- Joins a removable hand lever to the shaft of a mop wringer.
- Datum: the shaft's axis, heights along the lever.
- Shaft: 16 mm steel, passing straight through. This joint is permanent.
- Lever: steel tube, 20 mm outside. It must not pull out, but a bent one must be replaceable.
- Return spring: the 3.5 mm wire of its leg hooks round the part 30 mm above the datum.
- Load: 200 N fore and aft, 315 mm above the datum.
- Room along the shaft: 16 mm to one side, where a bush ends, and 14 mm to the other, where the spring's coils end.
- Water drips on it all day.
- 5,000 a year.

A short length of tube is the simplest holder for a tube. S235, 25 mm across with a 2.3 mm wall, has a 20.4 mm bore that takes the lever with 0.4 mm of play.

It reaches 55 mm above the shaft's axis, which gives the lever a long seat and the spring's leg a place to hook. It goes 14 mm below, so the 16 mm cross bore for the shaft lies wholly within the tube and can be welded round.

A 5 mm hole, 22 mm above the axis, takes a spring pin through socket and lever. It runs fore and aft, in line with the push. The socket's walls then bear the hand's load and the pin only keeps the lever in.

The hole is also the weakest place. Even if the socket carried all of 200 N x 293 mm = 59 Nm there, about 617 mm³ would see 95 MPa. The tube is sawn, drilled and tumbled, then welded to the shaft and chromed with it.

The part in FreeCAD (millimetres):

```python
"""Lever socket. Along z, with the shaft through it on the y axis."""

import FreeCAD as App
import Part
from FreeCAD import Vector

SHAFT = 16
LEVER_SOCKET, LEVER_SOCKET_WALL, LEVER_SOCKET_UP, LEVER_SOCKET_DOWN = 25, 2.3, 55, 14
LEVER_PIN = 5
LEVER_PIN_AT = 22

shaft = Part.makeCylinder(
    SHAFT / 2, 2 * LEVER_SOCKET, Vector(0, -LEVER_SOCKET, 0), Vector(0, 1, 0)
)
pin = Part.makeCylinder(
    LEVER_PIN / 2, 2 * LEVER_SOCKET, Vector(-LEVER_SOCKET, 0, LEVER_PIN_AT), Vector(1, 0, 0)
)

base = Vector(0, 0, -LEVER_SOCKET_DOWN)
length = LEVER_SOCKET_DOWN + LEVER_SOCKET_UP
outside = Part.makeCylinder(LEVER_SOCKET / 2, length, base)
bore = Part.makeCylinder(LEVER_SOCKET / 2 - LEVER_SOCKET_WALL, length, base)
socket = outside.cut(bore).cut(shaft).cut(pin)

result = socket
Part.show(result)
```
